The visible surround of a drone's nose camera holds a clear window in front of the lens and joins it to the camera's housing.
- Datum: the camera's tilt axis; distances run forward along the lens.
- Housing: a round neck, 16 mm across, ends at 11.9 mm; its barrel behind reaches 10.5 mm. A 1.4 mm hole in the neck's face, 5.4 mm above the lens axis, is free for location.
- Lens: 7 mm across, ending at 12.6 mm.
- Window: 14.2 mm in diameter, 0.5 thick. A bright ring, 14.32 mm outside and 0.3 thick, lies on it.
- The camera turns half a circle in a bay with side walls 11.2 mm from the lens axis and a rear wall 11.7 mm from the tilt axis.
- No stray light from the surround.
- 200,000 a year.

Window, ring and neck stack along one axis, so the bezel is a turned shape, moulded in black ABS to keep reflections down.

A socket slides over the neck with 0.05 mm of room a side at its end, which centres the bezel and leaves a film for glue. A 1 mm floor between neck and window has an opening that widens from 7.4 to 8 mm round the lens. The window lies at 12.9 mm, 0.3 mm clear of the lens. The front edge stands at 13.8 mm, so window and ring together sit 0.1 mm below it and are shielded from scratches.

The outside is 18.6 mm across. A lip round the lower quarter stands out by 0.7 mm, and still clears the rear wall by 1.7 mm with the camera looking down. Because of that lip the bezel has a right way up, so a 1.2 mm pin enters the neck's hole.

The model, in build123d:

```python
"""Bezel. Its axis is z, which points out of the camera from the tilt axis."""

import math
from build123d import *

WALL = 1.0
RIB_DRAFT = 0.6
NECK_D = 16
NECK_Y = -11.9
BEZEL_D = 18.6
BEZEL_Y = (-10.7, -13.8)
WINDOW_D = 14.4
WINDOW_Y = -12.9
BEZEL_LIP, BEZEL_LIP_ARC = 0.7, 90  # the lip under the lens stands out ahead and below
BEZEL_PIN_D, BEZEL_PIN_R = 1.2, 5.4  # it keeps the lip at the bottom
LENS_D = 7


def outline(corners):
    """A face from corners (u, v) or (u, v, radius)."""
    with BuildSketch() as sketch:
        Polygon(*[c[:2] for c in corners], align=None)
        for u, v, radius in (c for c in corners if len(c) == 3):
            fillet(sketch.vertices().sort_by_distance((u, v, 0))[0], radius)
    face = sketch.sketch.face()
    return face if face.normal_at().Z > 0 else -face


def pin(x, y, d, tip, root, draft=RIB_DRAFT):
    """A boss or cored hole along z that is d across at its tip and widens by draft toward its root."""
    plane, length = Plane((x, y, tip), x_dir=(1, 1, 0), z_dir=(0, 0, root - tip)), abs(root - tip)
    return Solid.make_cone(d / 2, d / 2 + length * math.tan(math.radians(draft)), length, plane) if draft else Solid.make_cylinder(d / 2, length, plane)


back, front, r = -BEZEL_Y[0], -BEZEL_Y[1], BEZEL_D / 2
with BuildPart() as bezel:
    with BuildSketch(Plane.XZ):
        add(outline([(NECK_D / 2 + 0.08, back), (r, back), (r - 0.1, front, 0.8), (WINDOW_D / 2, front), (WINDOW_D / 2, -WINDOW_Y), (LENS_D / 2 + 0.5, -WINDOW_Y),
                     (LENS_D / 2 + 0.2, -NECK_Y), (NECK_D / 2 + 0.05, -NECK_Y)]))
    revolve()
    with BuildSketch(Plane.XZ.rotated((0, 0, -90 - BEZEL_LIP_ARC / 2))):
        add(outline([(r - 0.5, back), (r + BEZEL_LIP, back), (r + BEZEL_LIP - 0.1, front + BEZEL_LIP, 0.6), (r - 0.6, front + BEZEL_LIP, 0.3), (r - 1, front - 0.1)]))
    revolve(revolution_arc=BEZEL_LIP_ARC)
    add(pin(0, BEZEL_PIN_R, BEZEL_PIN_D, -NECK_Y - WALL, -NECK_Y))

result = bezel.part
```
